This part closes the motor's front, mounts it and carries the front bearing. Datum: z = 0 on the stator stack, outward positive.

- Customer's plate at z = 11: NEMA 23, 56.4 mm square, pilot 38.1 × 1.6 mm, four 5 mm holes on a 47.14 mm square. M5 socket heads, 8.72 mm across, go in from behind.
- Stator: bore 35 H6, its axis to lie within 0.04 mm of the bearing's.
- Bearing 22 × 7 mm from z = 1, then a wave washer 1.9 mm high when fitted.
- Winding: up to z = 5.5, between radius 19 and an octagon 50.6 mm across flats.
- Four M3 screws at (±25.4, ±16), heads 5.6 × 2.4 mm seated at z = 8.
- Shaft 8 mm, turning, with the rotor, 34.84 mm across, whose end stands at z = -1.7.

Loads: 107 N across the bearing, 58 N along it, 2 N m. We need 30,000 a year.

At 30,000 a year, with a winding room and screw pockets in one piece, I die-cast it in A380 and machine faces, fits and holes.

The bearing pocket and a 34.99 mm spigot, 1 mm long, are turned in one chucking; the spigot enters the stator bore and keeps the two concentric. The pocket's floor lies at 1 + 7 + 1.9 = 9.9 mm. Six arc-shaped cores hollow the hub and leave walls of about 2 mm beside them. It still cools unevenly, as ribs of 5.6 mm stand between the cores and 7.6 mm of solid metal lies ahead of them; the first castings must be sawn through there and checked for shrinkage pores.

The flange is 5 mm thick. Behind it the corners are cut back to 19 mm from the centre lines, 4.57 mm from the hole axes, which passes a head of 4.36 mm radius. The mounting holes are drilled 5.5 mm, the usual clearance for M5: the brief's 5 mm would leave a thread of up to 4.98 mm only 0.02 mm of play, too little for four screws on one pattern. The pilot still centres the motor. A screw can stand 0.26 mm off its hole's axis; the draft widens the cut-back to 4.66 mm at the head's seat, so the head still passes. The eight-sided room is 6.5 mm deep, 1 mm more than the winding.

Screw pockets 3 mm deep keep the heads 0.6 mm under the mounting face. They open to the sides. Outer walls have 1 degree of draft, the room 3.

The part in build123d (millimetres):

```python
"""Front bell."""

from math import radians, tan
from build123d import *

FRAME = 56.4  # NEMA 23 square
SHELF, RELIEF_R, EDGE_R = 19, 4.5, 1.5  # corner reliefs that pass the head of an ISO 4762 M5 mounting bolt
FLANGE_T, FLANGE_R, EAR_ROUND = 5, 2, 0.6
FACE_CHAMFER = 0.4  # round the flange, its pockets and the pilot
MOUNT_PITCH, MOUNT_D, MOUNT_SINK = 47.14, 5.5, 6.3  # NEMA 23 pattern, clearance holes for M5
PILOT_D, PILOT_H = 38.1, 1.6  # NEMA 23 pilot
SHAFT_HOLE_D, SHAFT_HOLE_ROUND = 12, 0.5
SCREW_OUT, SCREW_SIDE = 25.4, 16  # the four M3 tie screws, from the axis
SCREW_CLEAR = 3.4
TIE_POCKET_D, TIE_POCKET_H = 6.6, 3
OUTER_DRAFT, INNER_DRAFT = 1, 3
LEAD_IN, ROOT_R = 0.3, 0.6
BELL_L = 11
BELL_ROOM = 26.2
FRONT_ROOM_H = 6.5
HUB_D, SPIGOT_D, SPIGOT_H, SPIGOT_RELIEF = 35.7, 34.99, 1, 0.2
HUB_CORE_R, HUB_CORE_W, HUB_CORE_H, HUB_CORE_ARC, HUB_CORES = 14.3, 2.8, 5, 26, 6
BEARING_D = 22
BEARING_W = 7
BEARING_Z = 1  # the bearing's inner face
WAVE_FITTED = 1.9
POLES = 8
TIE_SCREWS = [(x * SCREW_OUT, y * SCREW_SIDE) for x in (1, -1) for y in (1, -1)]
MOUNT_HOLES = [(x * MOUNT_PITCH / 2, y * MOUNT_PITCH / 2) for x in (1, -1) for y in (1, -1)]
POLE_ANGLE = 360 / POLES
ON_FLOOR = (Align.CENTER, Align.CENTER, Align.MIN)


def level(z):
    return Plane.XY.offset(z)


def corner_relief(inset=0):
    """What one corner lacks of the full square."""
    with BuildSketch() as relief:
        with Locations((SHELF - inset, SHELF - inset)):
            RectangleRounded(FRAME / 2, FRAME / 2, RELIEF_R + inset, align=Align.MIN)
    return relief.sketch


def frame_outline(inset=0, edge_r=EDGE_R):
    """The body's section: a square with four relieved corners."""
    with BuildSketch() as outline:
        Rectangle(FRAME - 2 * inset, FRAME - 2 * inset)
        with PolarLocations(0, 4):
            add(corner_relief(inset), mode=Mode.SUBTRACT)
        fillet([v for v in outline.vertices() if max(abs(v.X), abs(v.Y)) > FRAME / 2 - inset - 0.01], edge_r)
    return outline.sketch


def octagon(apothem, corner_r):
    with BuildSketch() as outline:
        RegularPolygon(apothem, POLES, major_radius=False, rotation=POLE_ANGLE / 2)
        fillet(outline.vertices(), corner_r)
    return outline.sketch


def drafted(sketch, z0, z1, angle, end_r=0):
    """The sketch at z0, drawn to z1, narrowing by the draft angle and rounded at its end."""
    with BuildPart() as prism:
        with BuildSketch(level(z0) if z1 > z0 else Plane((0, 0, z0), (1, 0, 0), (0, 0, -1))):
            add(sketch if z1 > z0 else sketch.mirror(Plane.XZ))
        extrude(amount=abs(z1 - z0), taper=angle)
        if end_r:
            fillet([edge for edge in prism.edges() if abs(edge.center().Z - z1) < 0.001], end_r)
    return prism.part


def shape_at(kind, places, *sizes):
    """A sketch of one simple shape at each of the places."""
    with BuildSketch() as shapes:
        with Locations(*places):
            kind(*sizes)
    return shapes.sketch


def revolved(profile):
    """A turned body from its half section, as (radius, z) corners."""
    with BuildPart() as body:
        with BuildSketch(Plane.XZ):
            Polygon(*profile, align=None)
        revolve(axis=Axis.Z)
    return body.part


def bell_room(height):
    """The room for the end turns, less the hub that stands in it."""
    with BuildPart() as room:
        add(drafted(octagon(BELL_ROOM, 2), 0, height, INNER_DRAFT))
        Cone(HUB_D / 2, HUB_D / 2 + height * tan(radians(INNER_DRAFT)), height, align=ON_FLOOR, mode=Mode.SUBTRACT)
        fillet(room.faces().sort_by(Axis.Z)[-1].edges(), 0.8)
    return room.part


def hub_cores(top):
    with BuildSketch() as slots:
        for k in range(HUB_CORES):
            with BuildLine(mode=Mode.PRIVATE) as middle:
                CenterArc((0, 0), HUB_CORE_R, k * 360 / HUB_CORES - HUB_CORE_ARC / 2, HUB_CORE_ARC)
            SlotArc(middle.edges()[0], HUB_CORE_W)
    return drafted(slots.sketch, top, HUB_CORE_H, INNER_DRAFT, ROOT_R)


def spigot():
    """Enters the stator's bore, and is turned in one chucking with the bearing pocket."""
    r = SPIGOT_D / 2
    return revolved([(0, -SPIGOT_H), (r - LEAD_IN, -SPIGOT_H), (r, LEAD_IN - SPIGOT_H), (r, SPIGOT_RELIEF), (0, SPIGOT_RELIEF)])


def bearing_pocket(floor):
    r = BEARING_D / 2
    return revolved([(0, -SPIGOT_H), (r + LEAD_IN, -SPIGOT_H), (r, LEAD_IN - SPIGOT_H), (r, floor), (0, floor)])


def front_bell_body():
    """The cast body without machining stock, before the hub gets its cores, spigot and bearing pocket."""
    face = BELL_L + PILOT_H
    with BuildPart() as bell:
        add(drafted(shape_at(RectangleRounded, [(0, 0)], FRAME, FRAME, FLANGE_R), BELL_L, BELL_L - FLANGE_T, OUTER_DRAFT, EAR_ROUND))
        add(drafted(frame_outline(), BELL_L, 0, OUTER_DRAFT))
        r = PILOT_D / 2
        add(revolved([(0, BELL_L), (r, BELL_L), (r, face - FACE_CHAMFER), (r - FACE_CHAMFER, face), (0, face)]))
        add(bell_room(FRONT_ROOM_H), mode=Mode.SUBTRACT)
        add(shaft_hole(), mode=Mode.SUBTRACT)
        add(tie_pockets(BELL_L), mode=Mode.SUBTRACT)
    return bell.part


def tie_pockets(top):
    """The pockets for the tie screws' heads, open to the two sides and bevelled at their mouths."""
    middles = [(x * (1 + 2 / SCREW_OUT), y) for x, y in TIE_SCREWS]
    plan, neck = shape_at(SlotCenterToCenter, middles, 4, TIE_POCKET_D), BELL_L - FACE_CHAMFER
    with BuildPart() as pockets:
        add(drafted(plan, neck, BELL_L - TIE_POCKET_H, INNER_DRAFT, ROOT_R / 2))
        add(drafted(plan, neck, top, -45))
    return pockets.part


def shaft_hole():
    """With its rounded mouth in the pilot's face."""
    r, face, foot = SHAFT_HOLE_D / 2, BELL_L + PILOT_H, BEARING_Z + BEARING_W
    narrow = r - (face - foot) * tan(radians(2 * INNER_DRAFT))
    with BuildPart() as hole:
        with BuildSketch(Plane.XZ):
            add(rounded_polygon([(0, foot, 0), (narrow, foot, 0), (r, face, SHAFT_HOLE_ROUND), (r + 1, face, 0), (r + 1, face + 1, 0), (0, face + 1, 0)]))
        revolve(axis=Axis.Z)
    return hole.part


def face_chamfer():
    """What the bevel takes off the flange's rim."""
    size = FRAME - 2 * FACE_CHAMFER
    with BuildPart() as rim:
        with Locations((0, 0, BELL_L)):
            Box(FRAME + 1, FRAME + 1, 2 * FACE_CHAMFER, align=(Align.CENTER, Align.CENTER, Align.MAX))
        add(drafted(shape_at(RectangleRounded, [(0, 0)], size, size, FLANGE_R - FACE_CHAMFER), BELL_L, BELL_L - 2 * FACE_CHAMFER, -45), mode=Mode.SUBTRACT)
    return rim.part


def turn_hub(body, floor):
    """Adds the hub's features on the side of the stack."""
    with BuildPart() as bell:
        add(body)
        Cylinder(HUB_D / 2 + 1, SPIGOT_RELIEF, align=ON_FLOOR, mode=Mode.SUBTRACT)
        add(spigot())
        add(hub_cores(-SPIGOT_H), mode=Mode.SUBTRACT)
        add(bearing_pocket(floor), mode=Mode.SUBTRACT)
    return bell.part


def rounded_polygon(corners):
    with BuildSketch() as outline:
        Polygon(*[(x, y) for x, y, _ in corners], align=None)
        for x, y, r in corners:
            if r:
                fillet(outline.vertices().sort_by_distance((x, y, 0))[0], r)
    return outline.sketch


with BuildPart() as bell:
    add(turn_hub(front_bell_body(), BEARING_Z + BEARING_W + WAVE_FITTED))
    add(face_chamfer(), mode=Mode.SUBTRACT)
    with Locations(level(BELL_L)):
        with Locations(*TIE_SCREWS):
            Hole(SCREW_CLEAR / 2)
        with Locations(*MOUNT_HOLES):
            CounterSinkHole(MOUNT_D / 2, MOUNT_SINK / 2, FLANGE_T, 90)

result = bell.part
```
